Each corner of a patrol robot has a sprung bumper. This part guides it and holds its switch. Frame: x outward from the bumper's back, y along it, z up; mm.

- Two shoulder screws, 8 across and 40 long, sit in the bumper's bar at y ±30. Their 13 mm heads keep the bumper from coming further out.
- Round each is a spring 10.8 across, 21 long when fitted, pressing on the bar at x 0.
- The bumper slides in 5, then must stop solid. A push at one end must also move it; the longer end lies 115 from y 0.
- A switch with an M12 thread from x -40 to -14 points at the bar's middle.
- Two metal legs stand behind, with faces at x -40 and M5 threads at y ±15.5. They reach over the top at z 14.3.
- A cover wall crosses between x -16 and -8, with a slot 20 high.
- Worst push: 480 N, both drive wheels stalled at peak torque.
- Outdoors, hot sun to frost; 80 a year.

Pockets, flared bores and a thin-walled nose in one piece would take several set-ups to mill, and eighty a year do not pay for a mould. I print it in PA12.

The body is a block 84 x 28, from x -40 to -22, behind the cover wall. Two round noses, 16 across, pass the slot and end at x -5. There the bar meets them after its 5 mm. A push of 480 N at the bumper's longer end levers on the far screw's head, so the near nose takes 480 x (115 + 30) / 60 = 1160 N. If that is the nose with the thinnest ring, of 78 mm², it sees 15 MPa, about a third of what printed PA12 bears.

Spring pockets are 11.6 wide and end at x -21. One guide is a round 8.5 bore. The other is a slot 3 mm longer than it is wide, because prints scatter and nylon grows with heat, and two round bores could jam. The round bore flares to 12 wide at its back, so the bumper can rock when one end is pushed.

A 12.5 hole takes the switch, and two 5.5 holes the screws into the legs.

The model, in build123d:

```python
"""Corner carrier."""

import math
from build123d import *

def facing(azimuth, at=(0, 0, 0)):
    """The upright plane that faces an azimuth (0 is ahead, -90 the right side); u runs to the right and v upward."""
    a = math.radians(azimuth)
    return Plane(at, x_dir=(-math.sin(a), math.cos(a), 0), z_dir=(math.cos(a), math.sin(a), 0))


FRONT, RIGHT, BACK, LEFT = (facing(a) for a in (0, -90, 180, 90))
CLEAR = {3: 3.4, 4: 4.5, 5: 5.5, 6: 6.6, 8: 9}
SIDES = (-1, 1)  # right, left


def holes(plane, points, d, depth=None):
    with Locations(*[plane * Pos(*point) for point in points]):
        Hole(d / 2, depth)


BUMPER_TRAVEL = 5
CORNER_PINS = 30
NOSE = 16
CARRIER_FRONT, CARRIER_HALF, GUIDE_LENGTH, SPRING_POCKET, GUIDE_BORE, GUIDE_FLARE = -22, 14, 40, 16, 8.5, 12
GUIDE_SLOT, POCKET_D = 3, 11.6  # one guide is a slot, so much longer than wide: for the print's scatter, its growth in the sun, and the bumper's rocking
LEG_INSET = 14.5
pins = CORNER_PINS

back, guides = FRONT.offset(-GUIDE_LENGTH), [(side * pins, 0) for side in SIDES]
with BuildPart() as carrier:
    with BuildSketch(back):
        RectangleRounded(2 * pins + 24, 2 * CARRIER_HALF, 12)
    extrude(amount=GUIDE_LENGTH + CARRIER_FRONT)
    with BuildSketch(back):
        with Locations(*guides):
            Circle(NOSE / 2)
    extrude(amount=GUIDE_LENGTH - BUMPER_TRAVEL)
    holes(back, guides[:1], GUIDE_BORE)
    for depth, width, high in ((0, GUIDE_FLARE, GUIDE_BORE + 0.5), (17, GUIDE_BORE - 0.1, GUIDE_BORE - 0.2)):
        with BuildSketch(back.offset(depth)), Locations(guides[0]):
            Ellipse(width / 2, high / 2)
    loft(mode=Mode.SUBTRACT)  # the round bore flares sideways, so a bumper that is pushed at one end rocks
    holes(FRONT.offset(-BUMPER_TRAVEL), guides[:1], POCKET_D, SPRING_POCKET)
    for length, width, depth in ((GUIDE_SLOT, GUIDE_BORE, GUIDE_LENGTH), (GUIDE_SLOT / 2, POCKET_D, SPRING_POCKET)):
        with BuildSketch(FRONT.offset(-BUMPER_TRAVEL)), Locations(guides[1]):
            SlotCenterToCenter(length, width)
        extrude(amount=-depth, mode=Mode.SUBTRACT)
    holes(back, [(0, 0)], 12.5)  # for the M12 switch
    holes(back, [(side * (pins - LEG_INSET), 0) for side in SIDES], CLEAR[5])

result = carrier.part
```
